This lever hangs on a robot's elbow shaft and passes the levelling motion from a rear rod to a front rod. It never tilts while both arms swing past it.

From the elbow axis and the arm's middle plane (x forward, y left, z up):
- Taper bearings on the shaft: 60 x 85 x 17 at y = -170 to -187, and 45 x 75 x 20 at y = -258 to -278. A lip seal of 85 mm outside diameter goes inboard, a pressed cap outboard.
- The lower arm's ear ends at y = -155.
- Front rod: pin at x = 345, z = 289; rod centred on y = -148.
- Rear rod: pin at x = -423, z = 154; rod centred on y = -385.
- Each rod runs 23 mm from its pin's seat. The pins have a 36 mm shank, 40 mm long.

The rods push and pull with 10.4 kN in front and 8.4 kN behind, and the moment about the shaft is 1,600 N m. The bearings need regreasing. 1,000 a year, washed down daily.

Two arms leave the hub at different angles and bend to opposite sides, so I cast the link in ductile iron and bore it from both flanks. The two bearing seats are ground in one line.

The hub runs from y = -160 to -300, 5 mm clear of the ear. It is 112 mm across at its middle, which leaves about 12 mm round the 85 mm bearing. A grease nipple screws in from below.

The rods lie 82 and 155 mm to either side of the hub's middle, so they also bend the arms sideways. Near the hub the arms are therefore deeper sideways than upright, about 98 x 68 mm; at the tip 40 x 56 mm is enough. With its round corners and drafted faces the root has a section modulus of about 62,000 mm³, so upright bending is 1,600,000 / 62,000 = 26 MPa.

Each pin presses 40 mm deep into a faced boss. A countersunk M12 screw from behind draws it home and holds it. Paint covers the rest.

CAD program (CadQuery, mm):

```python
"""Elbow link."""

import math
import cadquery as cq

LEVER, FRONT_LEVER_ANGLE, REAR_LEVER_ANGLE = 450, 40, 160  # the two levelling parallelograms
FRONT_ROD_Y = -148
REAR_ROD_Y = -385
STOCK, DRAFT, LEAD_IN = 3, 1.5, 1  # on castings
SEAT_FIT = 0.02
CLEARANCE = {3: 3.4, 4: 4.5, 5: 5.5, 6: 6.6, 8: 9, 10: 11, 12: 13.5, 16: 17.5, 20: 22}
TOOLING_D = 6.6  # holes that hold a casting on its fixture
DOWN = (0, 0, -1)
LEFT = (0, 1, 0)
RIGHT = (0, -1, 0)
FRONT = (1, 0, 0)


def polar(radius, angle):
    return radius * math.cos(math.radians(angle)), radius * math.sin(math.radians(angle))


def facing(way, x=0, y=0, z=0):
    """A place whose z points that way."""
    return cq.Plane(origin=(x, y, z), xDir=FRONT, normal=way)


def lift(place, height):
    return cq.Plane(place.origin + place.zDir * height, place.xDir, place.zDir)


def turned(place):
    """The same place, facing the other way."""
    return cq.Plane(place.origin, place.xDir, place.zDir * -1)


FRONT_X, FRONT_Z = polar(LEVER, FRONT_LEVER_ANGLE)
REAR_X, REAR_Z = polar(LEVER, REAR_LEVER_ANGLE)
SUNK_HEAD = 26.9
NIPPLE_M = 6
HUB_BEARING_D, HUB_BEARING_WIDTH = 85, 17  # tapered roller bearing 32912, the elbow link's inner one
LINK_BEARING_D = 75  # tapered roller bearing 32009
LINK_SEAL_WIDTH = 8
LINK_IN, LINK_HUB_IN, LINK_HUB_OUT = 230, 160, 300
EYE_OFFSET = 23
PIN_D, PIN_DEPTH = 36, 40


def belt(points, r, plane):
    """The outline of a belt round equal circles of radius r, counter-clockwise."""
    runs = []
    for (x0, y0), (x1, y1) in zip(points, points[1:] + points[:1]):
        runs.append(math.atan2(y1 - y0, x1 - x0) - math.pi / 2)

    def on(point, a):
        return cq.Vector(point[0] + r * math.cos(a), point[1] + r * math.sin(a), 0)

    edges = []
    for k, point in enumerate(points):
        turn = (runs[k] - runs[k - 1]) % math.tau
        edges.append(cq.Edge.makeThreePointArc(on(point, runs[k - 1]), on(point, runs[k] - turn / 2), on(point, runs[k])))
        edges.append(cq.Edge.makeLine(on(point, runs[k]), on(points[(k + 1) % len(points)], runs[k])))
    return cq.Wire.assembleEdges(edges).moved(cq.Location(plane))


def boss(place, r, height, edge=0):
    top = r - height * math.tan(math.radians(DRAFT))
    body = cq.Workplane(obj=cq.Solid.makeCone(r, top, height))
    if edge:
        body = body.faces(">Z").edges().fillet(edge)
    return cq.Workplane(obj=body.val().moved(cq.Location(place)))


def seat(place, d, depth, fit=False):
    """The cutter for a round seat; a fit gets a lead-in at its mouth."""
    r = d / 2
    mouth = [(r, depth - LEAD_IN), (r + LEAD_IN, depth)] if fit else [(r, depth)]
    cutter = (
        cq.Workplane("XZ")
        .polyline([(0, 0), (r, 0), *mouth, (0, depth)])
        .close()
        .revolve(360, (0, 0, 0), (0, 1, 0))
    )
    return cq.Workplane(obj=cutter.val().moved(cq.Location(place)))


LINK_FRONT_PIN = facing(LEFT, FRONT_X, FRONT_ROD_Y - EYE_OFFSET, FRONT_Z)
LINK_REAR_PIN = facing(RIGHT, REAR_X, REAR_ROD_Y + EYE_OFFSET, REAR_Z)
LINK_ARMS = [(FRONT_LEVER_ANGLE, LINK_FRONT_PIN, 27), (REAR_LEVER_ANGLE, LINK_REAR_PIN, 30)]  # angle, pin, and how far the arm's middle lies behind the pin's seat
LINK_INNER_SEAT_Y, LINK_OUTER_SEAT_Y = LINK_HUB_IN + LINK_SEAL_WIDTH + 2, LINK_HUB_OUT - 42


def link_rows(pin, behind):
    """An arm's sections: distance from the hub's axis, y of the middle, half width, half depth, corner radius."""
    tip_y = lift(pin, -behind).origin.y
    return [(20, -LINK_IN, 35, 52, 22), (60, -LINK_IN, 34, 49, 21), (LEVER - 46, tip_y, 29, 23, 16), (LEVER - 10, tip_y, 28, 20, 16)]


def link_arm(angle, pin, behind):
    sections = []
    for x, y, half, deep, r in link_rows(pin, behind):
        points = [(half - r, 0), (half - 1.05 * r, deep - r), (1.05 * r - half, deep - r), (r - half, 0), (1.05 * r - half, r - deep), (half - 1.05 * r, r - deep)]
        sections.append(belt(points, r, cq.Plane(origin=(x, y, 0), xDir=(0, 0, 1), normal=FRONT)))
    return cq.Workplane(obj=cq.Solid.makeLoft(sections, True)).rotate((0, 0, 0), (0, 1, 0), -angle)


def elbow_link_body():
    body = boss(facing(RIGHT, y=-LINK_IN), 56, LINK_HUB_OUT + STOCK - LINK_IN)
    body = body.union(boss(facing(LEFT, y=-LINK_IN), 56, LINK_IN - LINK_HUB_IN + STOCK))
    for angle, pin, behind in LINK_ARMS:
        middle = lift(pin, -behind)
        body = (
            body.union(link_arm(angle, pin, behind))
            .union(boss(middle, 42, behind + STOCK, 2))
            .union(boss(turned(middle), 42, 30, 10))
        )
    return body


# the hub's bore, faces and bearing seats
link = (
    elbow_link_body()
    .cut(seat(facing(RIGHT, y=20 - LINK_HUB_IN), 66, 190))
    .cut(seat(facing(LEFT, y=-LINK_HUB_IN), 112, STOCK + 1))
    .cut(seat(facing(LEFT, y=-LINK_INNER_SEAT_Y - HUB_BEARING_WIDTH), HUB_BEARING_D - SEAT_FIT, LINK_INNER_SEAT_Y + HUB_BEARING_WIDTH - LINK_HUB_IN, fit=True))
    .cut(seat(facing(LEFT, y=-LINK_INNER_SEAT_Y - HUB_BEARING_WIDTH - 3), HUB_BEARING_D - 7, 3))  # cage relief
    .cut(seat(facing(RIGHT, y=-LINK_HUB_OUT), 112, STOCK + 1))
    .cut(seat(facing(RIGHT, y=-LINK_OUTER_SEAT_Y), LINK_BEARING_D - SEAT_FIT, LINK_HUB_OUT - LINK_OUTER_SEAT_Y, fit=True))
)

# the faced bosses and the bores that take the rods' pins
for pin in (LINK_FRONT_PIN, LINK_REAR_PIN):
    link = link.cut(seat(pin, 90, STOCK + 1)).cut(seat(lift(pin, -PIN_DEPTH - 2), PIN_D, PIN_DEPTH + 2, fit=True))

# a countersunk screw draws a rod's pin on to its collar from behind
for pin, boss_length in ((LINK_FRONT_PIN, 57), (LINK_REAR_PIN, 60)):
    link = link.copyWorkplane(cq.Workplane(turned(lift(pin, -boss_length)))).cskHole(CLEARANCE[12], SUNK_HEAD, 90, boss_length - PIN_DEPTH - 1)

# grease nipple
link = link.copyWorkplane(cq.Workplane(facing(DOWN, 0, -LINK_IN, -56))).hole(NIPPLE_M, 24)

# tooling holes
for angle, r, y in ((REAR_LEVER_ANGLE, 375, -350), (REAR_LEVER_ANGLE, 250, -324), (FRONT_LEVER_ANGLE, 250, -250), (FRONT_LEVER_ANGLE, 375, -236)):
    x, z = polar(r, angle)
    link = link.copyWorkplane(cq.Workplane(facing(RIGHT, x, y, z))).hole(TOOLING_D, 76)

result = link
```
